This piece turns on a welding robot's base and carries the arm; 100 a year, amid spatter. Datum: J1 axis, lower face; x forward, y left, z up.
- J1 reducer below: spigot 182, eight M8 on 208. Its gear's bearing, 78 × 10, starts at z 36; a 62 × 7 seal at 47, on a fixed cable tube of 45 that ends at z 63.
- J1 motor, upright at x −72.5: face z 94, pilot 70, M6 on 90. Pinion bearing 47 × 9 at z 47.
- J2 axis: x 210, z 325. Reducer face y −55, spigot 160, M8 on 175. Motor face y 35, pilot 110, M8 on 145, body 130 square.
- Spool bracket: face y 143, M8 120 × 75 apart about x 8, z 117.5.
- Hose 40 at (30, −142, 130).

J2 peaks at 1.93 kN·m. Stops strike with 15.5 kN at 125 from J2 and 13 kN at 159 from J1. J2's meet 2° past a swing of 85° back and 120° forward from upright. Motors must lift out.

Most of the weight lies near the J1 axis, so it costs little to swing and I can choose for stiffness: ductile iron, sand cast, with 3 mm of stock on machined faces.

The lower half is a 278 mm drum with 10 mm walls, open at the top. The J1 motor lifts straight out, and the core has a wide print to stand on. Toward the front the rim dips from z 230 to 170, so the J2 motor's leads can pass beneath it.

The shoulder stands on a fin, a 24 mm web between two 18 mm rims. At the dip the rims are 128 mm apart, so 1.93 kN·m puts 15 kN into each; the narrower, 58 mm wide, sees 14 MPa.

Both J1 bearing seats are 0.02 mm loose, so that gears and bearings go in by hand. Ribs on the shoulder and a lug on the drum meet the stops. Three M12 bosses take lifting eyes round the centre of gravity.

CAD program (CadQuery, mm):

```python
"""Turret. Here z = 0 is the underside of the robot's base, 255 below the turret's lower face."""

import math
import cadquery as cq

PITCH = {3: 0.5, 4: 0.7, 5: 0.8, 6: 1, 8: 1.25, 10: 1.5, 12: 1.75, 16: 2, 20: 2.5}
TAP_DRILL = {3: 2.5, 4: 3.3, 5: 4.2, 6: 5, 8: 6.8, 10: 8.5, 12: 10.2, 16: 14, 20: 17.5}
SLIP_FIT = 0.02  # by which a floating bearing is loose in its housing
LEAD_IN = 0.5
DRAFT = 1.5
STOCK = 3  # on the machined faces of castings
SHOULDER_X, SHOULDER_Z = 210, 580
J2_RANGE = (-85, 120)
OVERRUN = 2
BUFFER_T = 5
BUFFER_Y = -78
STOP_RIB = 18
STOP_RIB_Y = -85
STOP_ROOT = 22
ZERO_D, ZERO_DEPTH = 5, 5
SERVO_130 = dict(pilot=110, pcd=145)
SERVO_80 = dict(pilot=70, pilot_h=3, pcd=90)
J1_GEAR = dict(spigot=182, pcd=208, n=8)
J2_GEAR = dict(flange=189, spigot=160, back=33, pcd=175, n=16)
J1_SPUR = dict(module=1.25, pinion=19, wheel=97)
J1_STOP = dict(head=(151, 167), head_z=(246, 274), lug=18)
TUBE_D = 45
TUBE_SEAL_D, TUBE_SEAL_T = 62, 7
TURRET_Z, TURRET_RING, TURRET_RING_T, TURRET_D, TURRET_WALL = 255, 296, 15, 278, 10
CUP_FLOOR, CUP_LOW, CUP_HIGH, CUP_RAMP = 312, 425, 485, (55, 105)
CHAMBER_TOP, J1_MOTOR_Z, J1_PINION_HOLE, J1_RELIEF = 291, 349, 40, 62
CENTRE_BEARING, PINION_BEARING, PINION_BEARING_Z = (60, 78, 10), (30, 47, 9), 302  # 6812 and 6906
J1_MOTOR_X = -J1_SPUR["module"] * (J1_SPUR["pinion"] + J1_SPUR["wheel"]) / 2
SHOULDER_D, SHOULDER_BOSS, BARREL_FACE_Y, J2_SEAT_Y, J2_MOTOR_Y = 216, 182, -86, -55, 35
MOTOR_PAD, MOTOR_PAD_R, MOTOR_PAD_T = 142, 24, 8
FIN_WEB, FIN_RIM = (-14, 10), (-48, 26)  # from y to y
FIN_FRONT, FIN_BACK, FIN_RIM_T = ((122, 290), (292, 530)), ((72, 315), (114, 580)), 18  # middle lines of the two rims
SPOOL_PAD_X, SPOOL_PAD_Z, SPOOL_PAD_Y = (-66, 82), (305, 440), 143
SPOOL_SCREW_X, SPOOL_SCREW_Z = (-52, 68), (335, 410)
EYE_AT, EYE_BOSS = (40, 116), 30
SHOULDER_EYE = (SHOULDER_X - 32, 0, SHOULDER_Z + 112)
FAR_EYE_AT = (-66, -104)  # two more eyes are screwed in for lifting, so that three slings stand round the centre of gravity
HOSE_HOLE = 46
HOSE_BOSS = 60
TURRET_HOSE = (30, -142, 385)
J1_NIPPLE, J1_VENT, J2_NIPPLE = (0, 137, 284), (0, -137, 286), (SHOULDER_X, -8, SHOULDER_Z + 106)
ARM_INNER_Y = -92
LUG_W = 46
LUG_REACH = (114, 136)
END_FLOAT = 0.4
WAYS = {"+x": cq.Vector(1, 0, 0), "+y": cq.Vector(0, 1, 0), "-y": cq.Vector(0, -1, 0), "+z": cq.Vector(0, 0, 1), "-z": cq.Vector(0, 0, -1)}
ORIGIN = (0, 0, 0)


def tan(degrees):
    return math.tan(math.radians(degrees))


def both(size):
    return -size, size


def bolt_circle(centre, way, pcd, count, start=0):
    plane = cq.Plane(centre, (1, 0, 0), WAYS["-y" if way[1] == "y" else "+z"])
    angles = [math.radians(start + 360 * k / count) for k in range(count)]
    return [plane.toWorldCoords((pcd / 2 * math.cos(a), pcd / 2 * math.sin(a))) for a in angles]


def upright(y=0):
    """The workplane at y, whose coordinates are (x, z); it looks along -y."""
    return cq.Workplane("XZ", origin=(0, y, 0))


def outline(work, corners):
    """Draws a closed line through corners (u, v), or (u, v, radius) where they are rounded."""
    points, bends = [cq.Vector(c[0], c[1]) for c in corners], []
    for k, (corner, point) in enumerate(zip(corners, points)):
        radius = corner[2] if len(corner) > 2 else 0
        if not radius:
            bends.append([point])
            continue
        back, on = (points[k - 1] - point).normalized(), (points[(k + 1) % len(points)] - point).normalized()
        half = back.getAngle(on) / 2
        reach, rise = radius / math.tan(half), radius / math.sin(half) - radius
        bends.append([point + back * reach, point + (back + on).normalized() * rise, point + on * reach])
    work = work.moveTo(bends[0][0].x, bends[0][0].y)
    for k, bend in enumerate(bends):
        if k:
            work = work.lineTo(bend[0].x, bend[0].y)
        if len(bend) == 3:
            work = work.threePointArc(bend[1], bend[2])
    return work.close()


def oblong(work, us, vs, radius=0):
    return outline(work, [(us[0], vs[0], radius), (us[1], vs[0], radius), (us[1], vs[1], radius), (us[0], vs[1], radius)])


def strip(work, line, width):
    (u0, v0), (u1, v1) = line
    length, angle = math.hypot(u1 - u0, v1 - v0), math.degrees(math.atan2(v1 - v0, u1 - u0))
    return work.pushPoints([((u0 + u1) / 2, (v0 + v1) / 2)]).slot2D(length + width, width, angle)


def drafted(profile, span):
    """Extrudes a profile both ways from the parting plane y = 0, with draft."""
    face = cq.Face.makeFromWires(profile.val())
    return cq.Workplane("XY").newObject([cq.Solid.extrudeLinear(face, cq.Vector(0, y, 0), taper=DRAFT) for y in span])


def turned(profile, point=ORIGIN, way="+z"):
    """Revolves a profile of (diameter, height) or (diameter, height, radius) about an axis through a point."""
    across = cq.Vector(0, 1, 0) if way[1] == "x" else cq.Vector(1, 0, 0)
    work = cq.Workplane(cq.Plane(point, across, across.cross(WAYS[way])))
    return outline(work, [(c[0] / 2, *c[1:]) for c in profile]).revolve(360, (0, 0, 0), (0, 1, 0))


def rod(d, span, point=ORIGIN, way="+z"):
    return turned([(0, span[0]), (d, span[0]), (d, span[1]), (0, span[1])], point, way)


def holes(points, way, d, depth):
    """Holes whose mouths lie at the points and look the given way."""
    return cq.Workplane("XY").newObject([rod(d, (-depth, 0), p, way).val() for p in points])


def tapped(points, way, m, depth):
    """Blind threads, drilled three pitches deeper."""
    drill, end = TAP_DRILL[m], depth + 3 * PITCH[m]
    profile = [(0, 0), (m, 0), (m, -depth), (drill, -depth), (drill, -end), (0, -end)]
    return cq.Workplane("XY").newObject([turned(profile, p, way).val() for p in points])


def seat(point, way, d, depth):
    """A bore with a lead-in chamfer."""
    return turned([(0, 0), (d + 2 * LEAD_IN, 0), (d, -LEAD_IN), (d, -depth), (0, -depth)], point, way)


def zero_hole(point, way):
    """A reamed hole for a gauge pin; it begins a little outside, as some lie on round or cast faces."""
    return turned([(0, 2), (ZERO_D, 2), (ZERO_D, -ZERO_DEPTH), (0, -ZERO_DEPTH - ZERO_D / 2 / tan(59))], point, way)


def faced(point, way, d):
    """Takes the stock off a round face of a casting."""
    return rod(d, (0, 2 * STOCK), point, way)


def J2_AT(y):
    return SHOULDER_X, y, SHOULDER_Z


SPOOL_HOLES = [(x, SPOOL_PAD_Y, z) for x in SPOOL_SCREW_X for z in SPOOL_SCREW_Z]
CUP_DRAINS = [bolt_circle((0, 0, CUP_FLOOR), "+z", J1_GEAR["pcd"], 8, 22.5)[k] for k in (0, 2, 5, 6)]  # four of the reducer's holes go right through
SPOT_FACE = 14
LUG_FACE = LUG_W / 2 - (BUFFER_Y - ARM_INNER_Y) * tan(DRAFT)
EYES = [(*EYE_AT, CUP_HIGH), (*FAR_EYE_AT, CUP_HIGH), SHOULDER_EYE]
EYE_FACES = (EYE_BOSS + 4, EYE_BOSS + 4, 1.5 * EYE_BOSS)
TUBE_SEAL_Z = CHAMBER_TOP + CENTRE_BEARING[2] + 1
PINION_SEAT_Z = PINION_BEARING_Z + PINION_BEARING[2] + 1  # the pinion's bearing drops freely to here, where the teeth are in mesh, and floats in its seat
ZERO_Y = BARREL_FACE_Y + 12


def case_holes(gear, centre, way):
    return bolt_circle(centre, way, gear["pcd"], gear["n"], 180 / gear["n"])


def motor_holes(servo, centre, way):
    return bolt_circle(centre, way, servo["pcd"], 4, 45)


def stop_rib(side, limit):
    """One of the two ribs on the housing that the buffers of the lower arm's lug meet."""
    near = LUG_FACE + BUFFER_T + BUFFER_Y * tan(DRAFT)
    span = (SHOULDER_D / 2 - STOP_ROOT, LUG_REACH[1] + 2)
    work = cq.Workplane("XZ", origin=J2_AT(0)).transformed(rotate=(0, 0, -(limit + side * OVERRUN)))
    return oblong(work, sorted((side * near, side * (near + STOP_RIB + 4))), span, 4).extrude(-STOP_RIB_Y, taper=DRAFT)


def turret_fin():
    """The shoulder barrel on its fin: a web between two rims."""
    pad = J2_MOTOR_Y - MOTOR_PAD_T
    barrel = turned([(0, BARREL_FACE_Y - STOCK), (SHOULDER_D - 5, BARREL_FACE_Y - STOCK), (SHOULDER_D, 0), (SHOULDER_D - 1, 18, 10), (SHOULDER_BOSS + 4, 18, 4), (SHOULDER_BOSS + 3, pad), (0, pad)], J2_AT(0), "+y")
    motor_pad = oblong(cq.Workplane("XZ", origin=J2_AT(pad)), both(MOTOR_PAD / 2), both(MOTOR_PAD / 2), MOTOR_PAD_R).extrude(-(MOTOR_PAD_T + STOCK), taper=DRAFT)
    return (
        barrel.union(motor_pad)
        .union(drafted(outline(upright(), [*FIN_FRONT, *reversed(FIN_BACK)]), FIN_WEB))
        .union(drafted(strip(upright(), FIN_FRONT, FIN_RIM_T), FIN_RIM))
        .union(drafted(strip(upright(), FIN_BACK, FIN_RIM_T), (FIN_RIM[0], FIN_WEB[1])))
    )


def turret_body():
    """The drum, solid and full height, with fin, spool pad, hose boss and stops. Parted at y = 0."""
    ring = TURRET_Z + TURRET_RING_T
    x, _, z = SHOULDER_EYE
    drum = turned([(0, TURRET_Z - STOCK), (TURRET_RING, TURRET_Z - STOCK), (TURRET_RING, ring - 4, 5), (TURRET_D, ring + 4, 8), (TURRET_D, CUP_HIGH + STOCK), (0, CUP_HIGH + STOCK)])
    spool_pad = oblong(upright(90), SPOOL_PAD_X, SPOOL_PAD_Z, 10).extrude(-(SPOOL_PAD_Y + STOCK - 90), taper=DRAFT)
    hose_boss = turned([(0, -25), (HOSE_BOSS + 3, -25), (HOSE_BOSS, STOCK), (0, STOCK)], TURRET_HOSE, "-y")
    stop_lug = oblong(upright(), (-J1_STOP["head"][1], 20 - TURRET_RING / 2), (TURRET_Z - STOCK, J1_STOP["head_z"][1] + 1), 2)
    eye_boss = oblong(upright(), (x - EYE_BOSS / 2, x + EYE_BOSS / 2), (z - 30, z + STOCK), 2)
    return (
        drum.union(turret_fin())
        .union(spool_pad)
        .union(hose_boss)
        .union(drafted(stop_lug, both(J1_STOP["lug"] / 2)))
        .union(stop_rib(-1, J2_RANGE[0]))
        .union(stop_rib(1, J2_RANGE[1]))
        .union(drafted(eye_boss, both(EYE_BOSS / 2 - 1)))
    )


def turret_cup():
    """The room for the J1 motor, and the dip in the rim under the J2 motor."""
    top, inside = CUP_HIGH + STOCK, TURRET_D - 2 * TURRET_WALL
    dip = outline(upright(-TURRET_D), [(CUP_RAMP[0], top), (CUP_RAMP[1], CUP_LOW, 40), (TURRET_D, CUP_LOW), (TURRET_D, top)]).extrude(-2 * TURRET_D)
    motor_block = oblong(cq.Workplane("XY", origin=(0, 0, CUP_FLOOR)), (J1_MOTOR_X - 42, J1_MOTOR_X + 41), both(42), 10).extrude(J1_MOTOR_Z + STOCK - CUP_FLOOR, taper=DRAFT)
    cup = (
        dip.intersect(rod(TURRET_D, (CUP_FLOOR, top)))
        .union(turned([(0, CUP_FLOOR), (inside, CUP_FLOOR, 6), (inside, top), (0, top)]))
        .cut(turret_fin())
        .cut(motor_block)
    )
    for at in (EYE_AT, FAR_EYE_AT):
        cup = cup.cut(rod(EYE_BOSS, (CUP_FLOOR, top), (*at, 0)))
    return cup


motor = (J1_MOTOR_X, 0, J1_MOTOR_Z)
part = turret_body().cut(turret_cup())

# J1: the reducer's pilot, which is also the gear chamber, the centre gear's bearing, the seal, the pinion's bearing and the motor
part = (
    part.cut(faced((0, 0, TURRET_Z), "-z", 2 * J1_STOP["head"][1] + 10))
    .cut(seat((0, 0, TURRET_Z), "-z", J1_GEAR["spigot"], CHAMBER_TOP - TURRET_Z))
    .cut(seat((0, 0, CHAMBER_TOP), "-z", CENTRE_BEARING[1] + SLIP_FIT, CENTRE_BEARING[2] + END_FLOAT))  # the bearing floats here, as the reducer locates the centre gear
    .cut(holes([(0, 0, CHAMBER_TOP)], "-z", CENTRE_BEARING[1] - 6, TUBE_SEAL_Z - CHAMBER_TOP))
    .cut(seat((0, 0, TUBE_SEAL_Z), "-z", TUBE_SEAL_D, TUBE_SEAL_T))
    .cut(holes([(0, 0, CHAMBER_TOP)], "-z", TUBE_D + 5, CUP_FLOOR - CHAMBER_TOP))
    .cut(tapped(case_holes(J1_GEAR, (0, 0, TURRET_Z), "-z"), "-z", 8, 18))
    .cut(holes(CUP_DRAINS, "+z", TAP_DRILL[8], CUP_FLOOR - TURRET_Z))
    .cut(cq.Workplane("XY", origin=motor).rect(86, 86).extrude(STOCK))
    .cut(seat(motor, "+z", SERVO_80["pilot"], SERVO_80["pilot_h"] + 1))
    .cut(holes([motor], "+z", J1_RELIEF, J1_MOTOR_Z - PINION_SEAT_Z))
    .cut(seat((J1_MOTOR_X, 0, PINION_SEAT_Z), "+z", PINION_BEARING[1] + SLIP_FIT, PINION_BEARING[2] + 2))
    .cut(holes([motor], "+z", J1_PINION_HOLE, J1_MOTOR_Z - CHAMBER_TOP))
    .cut(tapped(motor_holes(SERVO_80, motor, "+z"), "+z", 6, 14))
)

# J2
part = (
    part.cut(faced(J2_AT(BARREL_FACE_Y), "-y", SHOULDER_D))
    .cut(seat(J2_AT(BARREL_FACE_Y), "-y", J2_GEAR["flange"] + 3, J2_SEAT_Y - BARREL_FACE_Y))
    .cut(seat(J2_AT(J2_SEAT_Y), "-y", J2_GEAR["spigot"], J2_GEAR["back"] + 4))
    .cut(tapped(case_holes(J2_GEAR, J2_AT(J2_SEAT_Y), "-y"), "-y", 8, 18))
    .cut(faced(J2_AT(J2_MOTOR_Y), "+y", SHOULDER_D))
    .cut(seat(J2_AT(J2_MOTOR_Y), "+y", SERVO_130["pilot"], J2_MOTOR_Y - J2_SEAT_Y))
    .cut(tapped(motor_holes(SERVO_130, J2_AT(J2_MOTOR_Y), "+y"), "+y", 8, 16))
)

# spool bracket, hose, lifting eyes, grease nipples and vent
part = (
    part.cut(oblong(upright(SPOOL_PAD_Y), SPOOL_PAD_X, SPOOL_PAD_Z).extrude(-STOCK))
    .cut(tapped(SPOOL_HOLES, "+y", 8, 13))
    .cut(faced(TURRET_HOSE, "-y", HOSE_BOSS + 4))
    .cut(holes([TURRET_HOSE], "-y", HOSE_HOLE, 30))
)
for eye, across in zip(EYES, EYE_FACES):
    part = part.cut(faced(eye, "+z", across))
part = part.cut(tapped(EYES, "+z", 12, 23))
for nipple, way, depth in ((J1_NIPPLE, "+y", 48), (J1_VENT, "-y", 48), (J2_NIPPLE, "+z", 53)):
    drill = TAP_DRILL[6]
    part = part.cut(turned([(0, 4), (SPOT_FACE, 4), (SPOT_FACE, 0), (6, 0), (6, -9), (drill, -9), (drill, -depth), (0, -depth)], nipple, way))
part = part.cut(zero_hole((0, TURRET_RING / 2, TURRET_Z + 6), "+y"))
part = part.cut(zero_hole((SHOULDER_X + SHOULDER_D / 2 - 2, ZERO_Y, SHOULDER_Z), "+x"))

result = part
```
